Beside each front arm of a spraying drone, a bare flat of the plastic hull needs a trim piece that continues the slotted look of the nose grille, whose slots are 2.5 mm wide at 6 mm pitch. The arm leaves the hull through a round rubber seal of 45 mm diameter; from its axis the flat runs 54 mm toward the nose, and is 26 mm high above the axis and 28.7 mm below, where the hull's rounded lower edge begins. The piece carries no load, but meets rain, chemicals and knocks, and mustn't need holes in the hull. Left and right sides together take 800 a year.

With no load to carry, the piece can be a flat 1.5 mm blank of 5052-H32, laser-cut, anodised and bonded to the hull. Bonding avoids new leak paths.

It is 44 x 50 mm and begins 8 mm from the arm's axis. An arc of 46 mm diameter clears the seal by 0.5 mm all round. Four slots, 40 mm long, repeat the grille's width and pitch. They leave 3.5 mm bars between them and 5 mm of metal at top and bottom, so the blank stays firm while it is handled.

The outline is symmetrical about the arm's axis. Turned half round, the same blank fits the other side, and no left and right versions are stocked.

CAD program (OpenSCAD, mm):

```openscad
// Corner panel. Ribbed trim between a front arm and the nose; the arm's axis is z.

$fn = 96;

GRILLE = [90, 19, 1.5];
GRILLE_PITCH = 6;
PANEL_SPAN = [8, 52];
PANEL_H = 50;
PANEL_RIBS = 4;
SEAL_D = 45;

module rounded_rectangle(size, r) {
    offset(r = r)
        square([size[0] - 2 * r, size[1] - 2 * r], center = true);
}

// Upright slot, length measured over its round ends
module slot(length, width) {
    hull()
        for (side = [-1, 1])
            translate([0, side * (length - width) / 2])
                circle(d = width);
}

module panel() {
    linear_extrude(height = GRILLE[2])
        difference() {
            translate([(PANEL_SPAN[0] + PANEL_SPAN[1]) / 2, 0])
                rounded_rectangle([PANEL_SPAN[1] - PANEL_SPAN[0], PANEL_H], 2);
            circle(r = SEAL_D / 2 + 0.5, $fn = 192);
            for (k = [0 : PANEL_RIBS - 1])
                translate([PANEL_SPAN[1] - 5 - k * GRILLE_PITCH, 0])
                    slot(PANEL_H - 10, 2.5);
        }
}

panel();
```
